A removable front plate covers the filter passage of a biosafety cabinet. Its lower edge needs something to seal and screw against: this sill, which stands on the 304 stainless filter deck.

Take the deck's top front edge as datum. The sealing plane rises from it, leaning back 7°, and is shared with casing folds on both sides, 980 mm apart. The plate's foam gasket covers the band from 14 to 28 mm up this plane. Eleven M4 screws, 95 mm apart and centred on the cabinet, lie 21 mm up. Squeezing the foam takes about 35 kPa.

Behind the sill, a filter stop begins 25 mm from the deck's edge. At a filter change the supply filter is lifted 40 mm and drawn out forward over the sill.

The cabinet is fumigated before such a change. One sill per cabinet, 1,000 a year.

The front plate needs a straight, stiff edge in line with the casing's folds. I fold an angle from 2 mm 304, which welds to the deck without mixing steels.

The upright leg leans back 7° and rises 32 mm. It covers the whole gasket band with about 4 mm to spare, yet the filter, lifted 40 mm, passes 8 mm above it. The foot runs 18 mm back along the deck and ends 7 mm short of the filter stop. At 979 mm long, the sill leaves 0.5 mm at each end for sealant.

Eleven 5.4 mm holes take M4 self-clinching nuts, since 2 mm of sheet holds fewer than three turns of thread.

Between screws the foam pushes with 0.035 x 14 = 0.49 N/mm. Over 95 mm, and taking the leg as a strip 32 x 2 mm held at each screw, it bows by 0.49 x 95⁴ / (384 x 200,000 x 21) = 0.02 mm. The gasket's squeeze therefore stays even along the sill.

The part in build123d (millimetres):

```python
"""Hatch sill."""

from itertools import pairwise
from math import radians, tan
from build123d import *

THICK = 2
CLINCH = {3: 4.2, 4: 5.4, 5: 6.4, 6: 8.7}  # holes for self-clinching nuts
BOND = 0.5  # gap for sealant between the stainless chamber and the coated casing
WIDTH = 1100
DEPTH = 695
BASE = 630
SLOPE = 7
HALF = WIDTH / 2
LEAN = tan(radians(SLOPE))
FRONT = Location((0, -DEPTH, BASE), (90 - SLOPE, 0, 0))
WALL = 60
INSIDE = HALF - WALL
DECK_Z = 1395
SILL = 88
PAD = 3
OPENING = 200
PANE_H = 690
PANE_LOW = SILL + PAD + OPENING
PANE_TOP = PANE_LOW + PANE_H
COVER_W = 1008
COVER_TOP = 1388
COVER_RIM = 14
COVER_SET = 2
COVER_PITCH, COVER_ROW, COVER_COLUMN = (95, 105), 11, 5  # screws round the front plate, on soft closed-cell foam
COVER_LOW, HATCH_SILL = PANE_TOP - OPENING + 4, (18, 32)  # the front plate lies wholly above the shut sash


def above(spot, height):
    return spot * Pos(0, 0, height)


def grid(spot, x, y, nx=2, ny=2):
    return [spot * Pos(x * (i - (nx - 1) / 2), y * (j - (ny - 1) / 2)) for i in range(nx) for j in range(ny)]


DECK_EDGE = Pos(0, (DECK_Z - BASE) * LEAN - DEPTH, DECK_Z)
COVER_H = COVER_TOP - COVER_LOW
COVER = FRONT * Pos(0, COVER_LOW + COVER_H / 2, COVER_SET)
ROW_SCREWS = grid(above(COVER, -COVER_SET), COVER_PITCH[0], COVER_H - COVER_RIM, COVER_ROW, 2)
COLUMN_SCREWS = grid(above(COVER, -COVER_SET), COVER_W - COVER_RIM, COVER_PITCH[1], 2, COVER_COLUMN)
COVER_SCREWS = ROW_SCREWS + COLUMN_SCREWS


def section(t, *corners, radius=None):
    """Section of a folded strip, from the corners of its outer face, anticlockwise."""
    outer = [Vector(corner) for corner in corners]
    left = [(b - a).normalized().rotate(Axis.Z, 90) for a, b in pairwise(outer)]
    inner = [p + (u + v) * t / (1 + u.dot(v)) for p, u, v in zip(outer, left[:1] + left, left + left[-1:])]
    with BuildSketch() as strip:
        with BuildLine():
            for points, face in ((outer, 1), (inner, -1)):
                here = points[0]
                for corner, u, v in zip(points[1:], left, left[1:]):
                    turn = 1 if u.cross(v).Z > 0 else -1
                    r = turn * ((radius or t) + t / 2) + face * t / 2
                    centre = corner + (u + v) * r / (1 + u.dot(v))
                    if here != centre - u * r:
                        Line(here, centre - u * r)
                    here = RadiusArc(centre - u * r, centre - v * r, -r) @ 1
                Line(here, points[-1])
            for end in (0, -1):
                Line(outer[end], inner[end])
        make_face()
    return strip.sketch


def pierce(place, spots, d, depth=4):
    """Holes in the piece being built, which stands at place."""
    with Locations(*[place.inverse() * spot for spot in spots]):
        Cylinder(d / 2, 2 * depth, mode=Mode.SUBTRACT)


foot, height = HATCH_SILL
with BuildPart() as part:
    with BuildSketch(Plane.YZ):
        add(section(THICK, (height * LEAN, height), (0, 0), (foot, 0)))
    extrude(amount=INSIDE - BOND, both=True)
    pierce(DECK_EDGE, COVER_SCREWS, CLINCH[4])

result = part.part
```
